People lean on the sloping covers of our workshop heater, with up to 400 N on one spot. The covers are 1.5 mm stainless sheet, 417 mm wide between their side walls, and would dent. Each heater needs three identical stiffeners across the underside, so 1,200 a year.

Two of them lie side by side under one slope, 56 mm from centre to centre. There is 18 mm of free depth below the sheet before the electrical gear. The third one also carries two M4 studs for cable clips, which are welded to its lower side and need a flat surface there. Nothing may show on the outside of the cover except faint marks that brushing removes. The inside is dry and warm.

I treat the stiffener as a beam across the whole cover with 400 N in the middle: 400 × 0.41 / 4 = 41 N m. A solid bar of the same height and stiffness would take about twice the metal; a top-hat section puts its metal at top and bottom.

Folded from 1.5 mm sheet, 14 mm high with a 26 mm crown and two 14 mm flanges, it has about 3,410 mm⁴, its rounded bends allowed for. That gives 89 N/mm² and a sag of 0.8 mm, without counting the cover's own help. It is 54 mm wide, so two fit at 56 mm centres, and 14 mm stays inside the free depth.

The flanges lie flat on the cover and are spot-welded, which leaves marks that brushing removes. Stainless 304 matches the cover for that weld and needs no coating. The flat crown takes the clip studs. The length is 410 mm, 3.5 mm short of each side wall, so it drops in without fitting. Laser and four bends make it.

The model, in OpenSCAD:

```openscad
// Cover rib. A top hat under a cover. Origin: between its flanges.

$fn = 96;

WIDTH = 420;
BEND_R = 1.5;
SHEET = 1.5;
RIB_L = WIDTH - 10;
RIB_W = 26;
RIB_H = 14;
RIB_FLANGE = 14;

length = RIB_L;
width = RIB_W;
height = RIB_H;

edge = width / 2 - SHEET;
floor_z = SHEET - height;
tip = width / 2 + RIB_FLANGE;

inner = BEND_R;
outer = BEND_R + SHEET;

function unit(v) = v / norm(v);

// The arc that rounds the square corner p between its neighbours a and b.
function bend(a, p, b, r) =
    let (u = unit(a - p), v = unit(b - p), steps = $fn / 4)
    [for (i = [0 : steps])
        let (t = 90 * i / steps)
        p + r * (u * (1 - sin(t)) + v * (1 - cos(t)))];

// A line with its corners rounded, one radius for each corner.
function bent(line, radii) = [
    line[0],
    for (k = [1 : len(line) - 2])
        each bend(line[k - 1], line[k], line[k + 1], radii[k - 1]),
    line[len(line) - 1]
];

// The section of the folded sheet with its bends.
module folded() {
    top = [[-tip, 0], [-edge, 0], [-edge, floor_z],
           [edge, floor_z], [edge, 0], [tip, 0]];
    bottom = [[tip, -SHEET], [width / 2, -SHEET], [width / 2, -height],
              [-width / 2, -height], [-width / 2, -SHEET], [-tip, -SHEET]];
    polygon(concat(
        bent(top, [outer, inner, inner, outer]),
        bent(bottom, [inner, outer, outer, inner])
    ));
}

module rib() {
    rotate([90, 0, 90])
        linear_extrude(height = length, center = true)
            folded();
}

rib();
```
